A tilting patient table rocks slowly through ±15° on steel journals of 34.9 mm, and the same bearing serves its two pivots and the two trunnions of its tilt drive, 600 bearings a year. Each sits in a 41 mm hole in steel plate, 24 mm thick at the trunnions and 25 mm at the pivots, and must also keep the plate off its neighbour: 12 mm from the next plate at the pivots, 12.15 mm from the drive's shoulder at the trunnions. The worst radial load is 21 kN, and the table also pushes sideways when it is leaned on.

Slow rocking under high load suits a plain bearing better than balls, which would dent their races. I turn it from phosphor bronze with a flange, so that one piece carries the radial load and also sets the distance to the neighbour.

The bore is 35 mm, 0.1 mm over the journal, and the bearing length nearly 37 mm. The pressure is 21,000 / (35 × 36) = 17 MPa.

Phosphor bronze can't run dry at this load, and a plain bore has nothing to hold grease. I give it twelve grease grooves along its full length, 30° apart and 1 mm wide, so that all of a pivot's journal passes a groove as the table rocks. They are 0.6 mm deep, 0.1 mm more than the chamfers at the bore's ends, so that they open onto the flange's face too. They are filled at assembly and topped up at service. They take 12 mm of the bore's 110 mm circumference, which raises the pressure to 17 / (1 − 12 / 110) = 19 MPa.

The seat is 41.08 mm for a press fit in the 41 mm hole. Pressing closes the 3 mm wall a little, so the bore is sized again afterwards. The flange is 52 mm across and 11.9 mm thick, which leaves 0.1 mm of side play at the pivots and 0.25 mm at the trunnions.

Seat, shoulder and bore are turned in one chucking to keep them true to each other. A broach then cuts all twelve grooves in one pass. The far end has a chamfer 1 mm long to lead it into the plate.

The model, in CadQuery:

```python
"""Pivot bush."""

import cadquery as cq

LUG_W = 25
BUSH_D = 41
BUSH_FLANGE = 12
PIVOT_D = 35


def turned(*profile):
    """A solid of revolution about z from points (diameter, z)."""
    points = [(diameter / 2, z) for diameter, z in profile]
    return cq.Workplane("XZ").polyline(points).close().revolve(360, (0, 0, 0), (0, 1, 0))


BUSH_PRESS, BUSH_FLANGE_D, BUSH_END, BUSH_L = 0.08, 52, 0.1, BUSH_FLANGE + LUG_W  # its bore is sized again after pressing
GREASE_GROOVES, GREASE_W, GREASE_DEPTH = 12, 1, 0.6  # no further apart than the 30 degrees that the table rocks, and deeper than the bore's chamfers

d, flange, end = BUSH_D + BUSH_PRESS, BUSH_FLANGE_D, BUSH_END

bush = turned(
    (PIVOT_D + 1, end),
    (flange - 1, end),
    (flange, end + 0.5),
    (flange, BUSH_FLANGE),
    (d, BUSH_FLANGE),
    (d, BUSH_L - 1),
    (d - 1, BUSH_L),
    (PIVOT_D + 1, BUSH_L),
    (PIVOT_D, BUSH_L - 0.5),
    (PIVOT_D, end + 0.5),
)
grooves = (
    cq.Workplane("XY")
    .polarArray(PIVOT_D / 2, 0, 360, GREASE_GROOVES)
    .rect(2 * GREASE_DEPTH, GREASE_W)
    .extrude(BUSH_L + 1)
)

result = bush.cut(grooves)
```
